Two of these guide an upright steel blade, 8 mm thick, that steers the roll of a leg-moving machine; one stands on each side of it, on a turning disc 56 mm in diameter. With the disc's centre and top face as datum and the blade's middle plane at x = 0, each piece is held by two M5 threads at x = 9, y = ±6.5, and the blade's round edge, 58 mm in radius, comes down to 6.5 mm above the disc. The blade presses sideways with up to 1.2 kN in use and 1.7 kN at the design load, sliding slowly for hours a day with almost no free play, and 300 pieces are needed a year.

This is a slow, loaded slide against steel, so I choose brass and leave the sliding face bare. The other faces are chromed. Dry, the brass would soon wear under this load and open the play, so the fitter greases the sliding face at assembly, and it is greased again at every service.

The shape is a 17 mm radius disc cut off 4.1 mm from its centre. That leaves 0.1 mm beside the 8 mm blade, and the round back stays inside the turning disc's edge. The flat is 33 mm long. At 20 mm high, it overlaps the blade by 13.5 mm at the middle. Over roughly 420 mm² the mean pressure is 3 MPa in use and 4 MPa at the design load.

Two 5.5 mm holes take the M5 screws. Their clearance lets the fitter push the piece up to the blade and set the play before tightening. Milling from plate gives the flat and both holes without special tools.

The part in CadQuery (millimetres):

```python
"""Runner."""

import math

import cadquery as cq

CLEAR = {3: 3.4, 4: 4.5, 5: 5.5, 6: 6.6, 8: 9}
RUNNER_R, RUNNER_H, RUNNER_PLAY, RUNNER_SCREW = 17, 20, 0.1, (9, 6.5)
BLADE_T = 8
SIDES = (-1, 1)

RUNNER_SCREWS = [(s * RUNNER_SCREW[0], k * RUNNER_SCREW[1]) for s in SIDES for k in SIDES]

flat_x = BLADE_T / 2 + RUNNER_PLAY
flat_y = math.sqrt(RUNNER_R**2 - flat_x**2)

runner = (
    cq.Workplane("XY")
    .moveTo(flat_x, -flat_y)
    .threePointArc((RUNNER_R, 0), (flat_x, flat_y))
    .close()
    .extrude(RUNNER_H)
    .faces(">Z")
    .workplane(origin=(0, 0, RUNNER_H))
    .pushPoints([(x, y) for x, y in RUNNER_SCREWS if x > 0])
    .hole(CLEAR[5])  # wide enough to set the blade's play
)

result = runner
```
